The housing fixes a sealed push button switch in a panel and guides its moving parts, outdoors and immersed, at -40 to 85 °C; 200,000 a year are needed. With heights from the seating face and forward positive, it carries a 0.5 mm gasket, panels of 0.9 to 2.8 mm with a 12.1 mm D-shaped hole, and 3.8 mm of washer and 15/32-32 UNS nut, and measures 11.38 ±0.13 mm over its flat. Inside, an 8.56 mm plunger flange stops against it at 1.05 mm and slides back 1.4 mm; a base 9.32 mm across, with a flat 4.51 mm from the axis, stands from -8.25 to -4.3 mm; a boot's bead (0.45 mm wide, inner radius 3.85 mm) is squeezed between 1.55 mm and a 9.2 x 0.3 mm steel ring at 2.25 mm; an 11.9 mm button lands at 2.5 mm with 100 N.

Glass-filled PBT takes up little water, so the guide bore keeps its size, and its edges can be turned over hot. The cavity forms the bezel, a core the bore, and two side cores the thread and flat.

The thread is 11.86 mm across. Its 11.0 mm root leaves about 0.8 mm of wall round the base. It ends at -6.8 mm; behind a 2.8 mm panel the nut reaches -7.1 mm, and the 0.3 mm that overhangs is only the nut's lead-in. The bore is 8.7 mm at the plunger's stop, 0.07 mm a side round the flange, and widens rearward with 0.6° of draft. A step at -4.3 mm sets the base's depth, and an inner flat lets it in one way only.

The steel ring lies on the rim of a 0.7 mm deep groove, so the mould sets the bead's squeeze. One lip is turned over this ring and another over the base, which saves screws.

The bezel's cup is 12.4 mm wide at its mouth, 0.25 mm a side round the button. Its floor passes the 100 N to the panel.

The model, in FreeCAD:

```python
"""Housing."""

import FreeCAD as App
import Part
from FreeCAD import Vector
from math import radians, sin, sqrt, tan

DRAFT = tan(radians(0.6))
GUIDE, FIT, PLAY = 0.05, 0.04, 0.2  # a side: in the guides, in staked or bonded seats, and where pieces pass each other
CLEAR = 0.3  # along the axis, at the end of the stroke
TRAVEL = 1.4
GAP = 0.5  # each of the two breaks
BEZEL_R, BEZEL_H, BEZEL_ARC, LIP_R, CUP_R = 8.75, 4.6, 8.5, 6.45, 6.2
THREAD_R, ROOT_R, PITCH = 5.93, 5.5, 25.4 / 32  # 15/32-32 UNS-2A
THREAD_TOP, THREAD_END = -1.2, -6.8
RUN_OUT = 0.005  # by which the last turns stay clear of the tail
FLAT_X = 11.38 - THREAD_R  # for the standard D-shaped panel hole
TAIL_R, REAR = 5.5, -8.7
STRIP = 0.4
BASE_R = 4.7
KEY_X = 4.55
FLOOR = REAR + 1.0
RIM = REAR + 0.45
BUSH_TOP = FLOOR + 0.85
CONTACT_T = 0.2
RING_T = 0.3
STAKE_H = 0.25
RING_Z = BUSH_TOP + PLAY + STAKE_H
RING_TOP = RING_Z + RING_T
OPEN_TOP = RING_TOP + 2 * CONTACT_T + GAP + STRIP
COVER_T = 0.45
GARTER_D, GARTER_PLAY = 1.0, 0.1
POCKET_FLOOR = OPEN_TOP + 1.35
POCKET_TOP = POCKET_FLOOR + GARTER_D + GARTER_PLAY
COVER_TOP = POCKET_TOP + COVER_T
FLANGE_T = 0.75
FLANGE = COVER_TOP + GAP + CLEAR + TRAVEL
SPRING_SEAT = OPEN_TOP + 0.5
BORE_R = 4.35
LEDGE_R = 3.5
GROOVE_IN_R = 3.8
GROOVE_R = 4.45
RETAINER_R = 4.6
RETAINER_T = 0.3
BOOT_WALL = 0.4
BEAD_GAP = 0.7
LEDGE = FLANGE + FLANGE_T
BOOT_SEAT = LEDGE + 0.5
RETAINER_Z = BOOT_SEAT + BEAD_GAP
WEB_Z = RETAINER_Z - GUIDE - BOOT_WALL
SKIRT_END = 3.9
CUP_FLOOR = SKIRT_END - TRAVEL
FILLET_R = 0.15


def fillet_points(before, corner, after, radius):
    """Start, middle and end of the arc that rounds a corner between two straight lines."""
    a = (before - corner).normalize()
    b = (after - corner).normalize()
    half = a.getAngle(b) / 2
    middle = (a + b).normalize()
    setback = radius / tan(half)
    return corner + a * setback, corner + middle * (radius / sin(half) - radius), corner + b * setback


def thread_groove(root_r, root_w, open_r):
    """One right-hand turn of a 60 degree groove, starting on +x at z = 0."""
    open_w = root_w + 2 * abs(open_r - root_r) * tan(radians(30))
    path = Part.makeHelix(PITCH, PITCH, root_r)
    section = Part.makePolygon([
        Vector(root_r, 0, -root_w / 2),
        Vector(open_r, 0, -open_w / 2),
        Vector(open_r, 0, open_w / 2),
        Vector(root_r, 0, root_w / 2),
        Vector(root_r, 0, -root_w / 2),
    ])
    return Part.Wire(path).makePipeShell([section], True, True)


def key(x):  # the flat by which the base fits the housing one way only
    section = Part.makePolygon([
        Vector(x, -1.5, RIM),
        Vector(BASE_R + 0.1, -1.5, RIM),
        Vector(BASE_R + 0.1, -1.5, SPRING_SEAT),
        Vector(x - (SPRING_SEAT - RIM) * DRAFT, -1.5, SPRING_SEAT),
        Vector(x, -1.5, RIM),
    ])
    return Part.Face(section).extrude(Vector(0, 3, 0))


groove = thread_groove(ROOT_R, PITCH / 4, THREAD_R + 0.03)
last_groove = thread_groove(ROOT_R + RUN_OUT, PITCH / 4 + 2 * RUN_OUT * tan(radians(30)), THREAD_R + 0.03)
recess_r, top, cup_foot = RETAINER_R + FIT, RETAINER_Z + RETAINER_T, (CUP_R - (BEZEL_H - CUP_FLOOR) * DRAFT, CUP_FLOOR)
wall_r = recess_r + 0.3
bore = [(BASE_R - (SPRING_SEAT - RIM) * DRAFT, SPRING_SEAT), (BORE_R + (LEDGE - SPRING_SEAT) * DRAFT, SPRING_SEAT),
        (BORE_R, LEDGE), (LEDGE_R, LEDGE)]  # shoulder for the base, then guide and stop for the plunger
seal_seat = [(LEDGE_R, WEB_Z), (GROOVE_IN_R, WEB_Z), (GROOVE_IN_R, BOOT_SEAT), (GROOVE_R, BOOT_SEAT),
             (GROOVE_R, RETAINER_Z), (recess_r, RETAINER_Z)]  # groove for the boot's outer bead
# two lips are turned over hot, onto the base and onto the seal retainer
rear_lip = [(BASE_R + 0.4, REAR), (BASE_R - 0.25, RIM - 0.1), (BASE_R - 0.25, RIM), (BASE_R, RIM)]
front_lip = [(recess_r, top), (recess_r - 0.3, top), (recess_r - 0.25, top + 0.25), (recess_r, top + 0.25)]

# crowned face of the bezel, rounded into its inner lip
bezel_foot, bezel_lip = Vector(BEZEL_R, 0, 0), Vector(LIP_R, 0, BEZEL_H)
chord = bezel_foot - bezel_lip
inward = Vector(chord.z, 0, -chord.x).normalize()
arc_centre = (bezel_foot + bezel_lip) * 0.5 + inward * sqrt(BEZEL_ARC**2 - (chord.Length / 2) ** 2)
round_z = BEZEL_H - FILLET_R
round_x = arc_centre.x + sqrt((BEZEL_ARC - FILLET_R) ** 2 - (round_z - arc_centre.z) ** 2)
round_centre = Vector(round_x, 0, round_z)
outward = (round_centre - arc_centre).normalize()
round_start = Vector(round_x, 0, BEZEL_H)
round_middle = round_centre + (outward + Vector(0, 0, 1)).normalize() * FILLET_R
round_end = arc_centre + outward * BEZEL_ARC

outline = [(BEZEL_R, 0), (THREAD_R, 0), (THREAD_R, THREAD_END + 0.25), (TAIL_R, THREAD_END), (TAIL_R, REAR), *rear_lip,
           *bore, *seal_seat, *front_lip, (wall_r, CUP_FLOOR), cup_foot, (CUP_R, BEZEL_H), (round_x, BEZEL_H)]
rounded = [(THREAD_R, 0), (TAIL_R, REAR), (LEDGE_R, WEB_Z), cup_foot]
points = [Vector(r, 0, z) for r, z in outline]
curves = []
last = points[0]
for i in range(1, len(points) - 1):
    if outline[i] in rounded:
        start, middle, end = fillet_points(points[i - 1], points[i], points[i + 1], FILLET_R)
        curves += [Part.LineSegment(last, start), Part.Arc(start, middle, end)]
        last = end
    else:
        curves.append(Part.LineSegment(last, points[i]))
        last = points[i]
curves += [
    Part.LineSegment(last, round_start),
    Part.Arc(round_start, round_middle, round_end),
    Part.Arc(round_end, arc_centre - inward * BEZEL_ARC, bezel_foot),
]
profile = Part.Face(Part.Wire([curve.toShape() for curve in curves]))
housing = profile.revolve(Vector(0, 0, 0), Vector(0, 0, 1), 360)

# flat against turning in the panel
flat = Part.makeBox(1, 2 * THREAD_R, -REAR, Vector(FLAT_X, -THREAD_R, REAR))
housing = housing.cut(flat)

# each turn of the thread starts and ends in the flat
for turn in range(1, 9):
    tool = groove if turn < 7 else last_groove
    housing = housing.cut(tool.translated(Vector(0, 0, THREAD_TOP - turn * PITCH)))

# seams where the side cores meet
for y in (TAIL_R - 0.05, 0.05 - TAIL_R):
    seam = Part.makeBox(0.1, 0.2, THREAD_END - REAR - 0.1, Vector(-0.05, y - 0.1, REAR + 0.15))
    housing = housing.fuse(seam)

result = housing.fuse(key(KEY_X)).removeSplitter()
Part.show(result)
```
